- Front pivot on which an artificial hand's thumb base swings 90 degrees by hand. The thumb's 0.8 mm tendon runs along its axis.
- Datum: front face of a fixed steel plate, positive toward the drive room.
- Plate: -2.5 to 0, bore 4.53 mm.
- Swinging steel ring: bore 4.6 mm from -5.2 to -2.7. Behind it the thumb base has a 4.8 mm bore, blind at -7.2. Both slide back 1.5 mm while turning.
- Palm wall: 5.2 mm hole from 0 to 2.1, then the drive room.
- A steel guide tube, 2 mm outside, must plug in from the drive room. It pushes toward the plate with up to 116 N.
- A silicone washer, 3.3 mm outside and 1.5 mm thick, must keep water out of the drive room.
- 200 a year; rain and sweat.

This part is a bearing, a thrust stop and a seal holder in one, all round its axis, so it is turned from phosphor bronze, which runs well against the steel ring.

The shank is 4.47 mm across and ends 6.9 mm behind the plate's face, 0.3 mm short of the blind bore. It still reaches through the ring when that has slid back.

The 5.1 mm head fills the palm wall's 2.1 mm. It bears on the plate around the bore, on 4.3 mm²: 116 / 4.3 = 27 MPa. The tube's thrust therefore goes into steel, and the adhesive only seals and keeps the quill in.

The head has a 2.1 mm socket, 1.7 mm deep, for the tube. The nose has a 3 mm seat, 1.5 mm deep, which squeezes the washer. Between them a 1.3 mm bore clears the tendon.

The part in build123d (millimetres):

```python
"""Thumb quill. The hollow pivot through which the thumb's tendon runs, with a seal in its nose. The guide tube plugs into its head, which bears on the detent plate.
z = 0 is the nose, 6.9 mm behind the plate's front face, and z runs toward the drive room. QUILL_X and DETENT_PLATE_X are stations along the hand."""

import math
from build123d import *

CUT = Mode.SUBTRACT
PLAY = 0.1  # the socket is this much wider than the guide tube
LEAD_IN = 0.3
FIT = 0.03  # the shank is this much under QUILL_D
GASKET_T = 1.5
SEAL_SEAT = 3
QUILL_D, QUILL_X, QUILL_BORE, QUILL_SEAT = 4.5, (58.8, 67.8), 1.3, 1.7  # the hollow front pivot
QUILL_L = QUILL_X[1] - QUILL_X[0]
QUILL_HEAD_D = 5.1
GUIDE_D = 2
DETENT_PLATE_X = (63.2, 65.7)


def rod(a, b, d, mode=Mode.ADD):
    """A cylinder from a to b."""
    way = Vector(b) - Vector(a)
    add(Solid.make_cylinder(d / 2, way.length, Plane(a, z_dir=way)), mode=mode)


def outline(points, radii=0):
    """A flat face through points, its corners rounded by one radius or by one each."""
    points = [Vector(p) for p in points]
    radii = radii if isinstance(radii, (tuple, list)) else [radii] * len(points)
    corners = []
    for before, p, after, r in zip(points[-1:] + points, points, points[1:] + points, radii):
        u, v = (before - p).normalized(), (after - p).normalized()
        half = math.radians(u.get_angle(v)) / 2
        corners.append((p + u * (r / math.tan(half)), p + (u + v).normalized() * (r / math.sin(half) - r), p + v * (r / math.tan(half))) if r else (p,))
    edges = []
    for corner, following in zip(corners, corners[1:] + corners):
        edges += [Edge.make_three_point_arc(*corner)] if len(corner) > 1 else []
        edges.append(Edge.make_line(corner[-1], following[0]))
    face = Face(Wire(edges))
    return face if face.normal_at().Z >= 0 else -face


def turned(points, mode=Mode.ADD):
    """Revolves a half section (radius, z) about Z."""
    revolve(Plane.XZ * outline(points), Axis.Z, mode=mode)


bore, shank, head, shoulder = QUILL_BORE / 2, (QUILL_D - FIT) / 2, QUILL_HEAD_D / 2, DETENT_PLATE_X[1] - QUILL_X[0]
with BuildPart() as quill:
    turned([(bore, 0), (shank, 0), (shank, shoulder), (head, shoulder), (head, QUILL_L - LEAD_IN), (head - LEAD_IN, QUILL_L), (bore, QUILL_L)])
    rod((0, 0, 0), (0, 0, GASKET_T), SEAL_SEAT, CUT)
    rod((0, 0, QUILL_L - QUILL_SEAT), (0, 0, QUILL_L), GUIDE_D + PLAY, CUT)

result = quill.part
```
